This is the rear half of a toy's hollow nodding head. Datum: the nod axis, with x forward, y left and z up along the joint with the front half, at x = 0.

Fixed pivot pins, 3.56 mm across, stand at y ±15.4 to ±17.6. A 3 mm drive pin works 12.5 mm below the axis, on the right, over the same y. Two soft eye stalks, 5.4 mm at the foot, rise at y ±12. Their flanges have their tops at z 28.2 and are 4 thick and 9.2 wide; they reach 4.5 behind the joint.

The body's neck opening has a radius of 17.4 about the axis. At mid swing the shell's edge behind the neck passes (−19, 0) and (−23.7, 4.5) in x and z. The head swings 7° each way; a hand can push it on to its stops, 7.6° back and 9.5° forward.

A pull of 90 N may come on the head or on one eye. Yearly need: 200,000.

Everything that the head holds lies across the joint, so each half takes half of every seat. The nape can then be moulded in ABS and drawn straight back. Pivot sockets are 3.8 mm across. A 90 N pull on one eye puts 78 N on the nearer pin, or 78 / (3.56 × 2.05) = 10.7 MPa, shared with the front half.

The wall is 1.7 mm. The lower edge is an arc of 17.1 mm radius about the axis, 0.3 mm inside the neck opening at every angle. Behind, the edge slopes from (−17, 0) to (−22, 8.5), which clears the shell even at the stop, 7.6° back.

Each stalk passes a 5.5 mm hole in a 1.7 mm deck. Floor, inner wall and an end rib box in its flange. Three sunk tapping screws go in from behind; the middle one, at z 22.5, holds the joint together between the eyes. A 3 mm long peg near the crown lines up the halves.

The model, in CadQuery:

```python
"""Nape."""

import math
import cadquery as cq

RIB = 1.2
PLAY = 0.1
DRAFT = 1.0
RIB_DRAFT = 0.6
TAPER = math.tan(math.radians(DRAFT))
CLEAR = 2.6
SCREW_WELL = 4.7
WELL_BOSS_D = 6.6
SEAT = 1.6
PEG_D = 2.8
PEG_L = 3
SEAM_R = 17.1
HEAD_ROWS = [(-21, 0, -33, 12.8, 20.2, 0.7, 0.47), (-11, 0, -32, 12.6, 19.9, 0.7, 0.47), (0, 1, -24, 14.5, 19.4, 0.68, 0.52), (10, 2, -18.8, 17.4, 19.5, 0.58, 0.56), (19, 4, -18.5, 19.2, 19.8, 0.56, 0.57),
             (23, 3.5, -18.4, 21.6, 19.8, 0.55, 0.56), (28, 2, -17.7, 21.7, 19.2, 0.55, 0.55), (34.5, 0.5, -15, 18.9, 16.4, 0.55, 0.55), (40, 0, -10.4, 13.2, 11.4, 0.55, 0.55), (42.8, 0, -5.4, 7, 6, 0.55, 0.55), (43.6, 0, -1.9, 2.3, 2, 0.55, 0.55)]
HEAD_WALL, NAPE_EDGE = 1.7, (-22, 8.5)  # the nape clears the shell's lip
HEAD_SCREWS, HEAD_PEG_Z = {(13.4, 8.5): 9, (-13.4, 8.5): 9, (0, 22.5): 17}, 35.5  # y and z of each screw, with the depth of its pilot in the front half; then the peg's z
PIVOT_D = 3.6
PIVOT_Y = (15.4, 17.6)
HEAD_LEVER = 12.5
LINK_PIN_D = 3
EYE_Y, EYE_DECK = 12, (28.2, 30)  # the deck over the stalks' flanges
STALK_FOOT_D = 5.4
STALK_FOOT_L = 10.9
EYE_FLANGE = (-4.5, 6.5, 4.6, 4)  # x from and to, half width, thickness; boxed in between face and nape, and longer in front, so that it fits only looking forward


def cone(start, end, d, draft=RIB_DRAFT):
    """A boss or core pin that is d across at start and widens toward end."""
    way = cq.Vector(*end) - cq.Vector(*start)
    return cq.Solid.makeCone(d / 2, d / 2 + way.Length * math.tan(math.radians(draft)), way.Length, cq.Vector(*start), way)


def post(at, y0, y1, d, draft=RIB_DRAFT):
    """A boss or core pin along Y at (x, z), d across at y0 and widening toward y1."""
    return cone((at[0], y0, at[1]), (at[0], y1, at[1]), d, draft)


def rib(xs, ys, zs, along="Y", draft=RIB_DRAFT):
    """A block between these limits that widens from the first to the second limit along one axis."""
    k, limits, ends = "XYZ".index(along), (xs, ys, zs), []
    for level, grow in zip(limits[k], (0, abs(limits[k][1] - limits[k][0]) * math.tan(math.radians(draft)))):
        (u0, u1), (v0, v1) = ((min(pair) - grow, max(pair) + grow) for i, pair in enumerate(limits) if i != k)
        corners = [cq.Vector(*corner[:k], level, *corner[k:]) for corner in ((u0, v0), (u1, v0), (u1, v1), (u0, v1))]
        ends.append(cq.Wire.makePolygon(corners, close=True))
    return cq.Solid.makeLoft(ends, True)


def eased(rows, count):
    """Rows at even steps, on curves that pass through the given ones and never overshoot them."""
    steps = [math.hypot(b[0] - a[0], max(abs(v - u) for u, v in zip(a[1:], b[1:]))) for a, b in zip(rows, rows[1:])]
    rates = [[(v - u) / h for u, v in zip(a, b)] for a, b, h in zip(rows, rows[1:], steps)]
    slopes = [rates[0], *([2 * p * q / (p + q) if p * q > 0 else 0 for p, q in zip(a, b)] for a, b in zip(rates, rates[1:])), rates[-1]]
    out = []
    for i in range(count):
        s, k = i * sum(steps) / (count - 1), 0
        while k < len(steps) - 1 and s > steps[k]:
            s, k = s - steps[k], k + 1
        t, h = s / steps[k], steps[k]
        out.append([(1 + 2 * t) * (1 - t) ** 2 * a + t * (1 - t) ** 2 * h * p + t * t * (3 - 2 * t) * b + t * t * (t - 1) * h * q for a, b, p, q in zip(rows[k], rows[k + 1], slopes[k], slopes[k + 1])])
    return out


def lean(rows, k, column):
    """The angle at which a column runs along the first one at row k."""
    a, b = rows[max(k - 1, 0)], rows[min(k + 1, len(rows) - 1)]
    return math.atan2(b[column] - a[column], b[0] - a[0])


def head_form(way, inset=0.0):
    """The face (way 1) or the nape (way -1) as a solid, inset from its skin; it reaches a little past the parting at x = 0."""
    rows, plans, past = eased(HEAD_ROWS, 25), [], -way * (0.2 + inset / 4)
    for k, (z, rise, nape, nose, half, nape_full, face_full) in enumerate(rows):
        (tip, full), slope = (nose, face_full) if way > 0 else (nape, nape_full), lean(rows, k, 4)
        tip, half, z = tip - way * inset * math.cos(slope), half - inset * math.cos(slope), z + inset * math.sin(slope)
        edges = [
            cq.Edge.makeBezier([
                cq.Vector(past, s * half, z + rise),
                cq.Vector(full * tip, s * (half - TAPER * abs(tip)), z + rise),
                cq.Vector(tip, s * full * half, z),
                cq.Vector(tip, 0, z),
            ])
            for s in (1, -1)
        ]
        edges.append(cq.Edge.makeLine(cq.Vector(past, -half, z + rise), cq.Vector(past, half, z + rise)))
        plans.append(cq.Wire.assembleEdges(edges))
    return cq.Workplane(obj=cq.Solid.makeLoft(plans))


def head_outline(way):
    """A head half in side view: the arc of the neck seam below, open at the nape for the shell's lip."""
    upper = (
        cq.Workplane("XZ", origin=(0, 25, 0))
        .polyline([(-SEAM_R + 0.1, 0), (25, -10), (25, 50), (NAPE_EDGE[0], 50), NAPE_EDGE])
        .close()
        .extrude(50)
    )
    return (
        cq.Workplane("XZ", origin=(0, 25, 0))
        .circle(SEAM_R)
        .extrude(50)
        .union(upper)
        .intersect(cq.Workplane().box(60, 60, 140).translate((way * 30, 0, 0)))
    )


def head_seats():
    """Half of each lies in the face and half in the nape: pivot sockets, the link's socket and the holes for the stalks."""
    seats = [post((0, 0), s * (PIVOT_Y[1] + 0.2), 0, PIVOT_D + 0.2, 0.1) for s in (1, -1)] + [post((0, -HEAD_LEVER), -PIVOT_Y[1] - 0.2, 0, LINK_PIN_D + 0.2, 0.1)]
    return seats + [cq.Solid.makeCylinder(STALK_FOOT_D / 2 + 0.05, STALK_FOOT_L + 5, cq.Vector(0, y, EYE_DECK[0] - 0.5)) for y in (EYE_Y, -EYE_Y)]


def head_blank(way, bosses):
    """A hollow head half with its pivot pads, the pockets for the stalks' flanges, and these bosses."""
    ends, (back, front, half_width, thick) = (-way, way * 30), EYE_FLANGE
    inner, floor, stop = EYE_Y - half_width - PLAY, EYE_DECK[0] - thick - PLAY, (front if way > 0 else back) + way * PLAY
    room = (
        head_form(way, HEAD_WALL)
        .cut(rib(ends, (PIVOT_Y[0] + 0.15, 24), (-3.3, 3.3), "X"))
        .cut(rib(ends, (-24, -PIVOT_Y[0] - 0.15), (-HEAD_LEVER - 3, 3.3), "X"))
        .cut(rib(ends, (-24, 24), (EYE_DECK[0] + PLAY, EYE_DECK[1]), "X"))
    )
    for s in (1, -1):  # each pocket's floor, its inner wall, and the rib at its end
        room = (
            room
            .cut(rib(ends, (s * (inner - 0.5), s * 24), (floor - RIB, floor), "X"))
            .cut(rib(ends, (s * (inner - RIB), s * inner), (floor - RIB - 0.3, EYE_DECK[0] + 0.5), "X"))
            .cut(rib((stop, ends[1]), (s * EYE_Y - RIB / 2, s * EYE_Y + RIB / 2), (floor - 0.5, EYE_DECK[0] + 0.5), "X"))
        )
    for boss in bosses:
        room = room.cut(boss)
    half = head_form(way).cut(room).intersect(head_outline(way))
    for seat in head_seats():
        half = half.cut(seat)
    return half


nape = head_blank(-1, [cone((1, *at), (-25, *at), WELL_BOSS_D) for at in HEAD_SCREWS] + [cone((1, 0, HEAD_PEG_Z), (-25, 0, HEAD_PEG_Z), PEG_D + 0.5)])
nape = nape.union(cq.Workplane(obj=cone((PEG_L, 0, HEAD_PEG_Z), (-0.5, 0, HEAD_PEG_Z), PEG_D - 0.06)))
for at in HEAD_SCREWS:
    nape = nape.cut(cone((-SEAT, *at), (-25, *at), SCREW_WELL))
    nape = nape.cut(cone((1, *at), (-SEAT - 1, *at), CLEAR))

result = nape
```
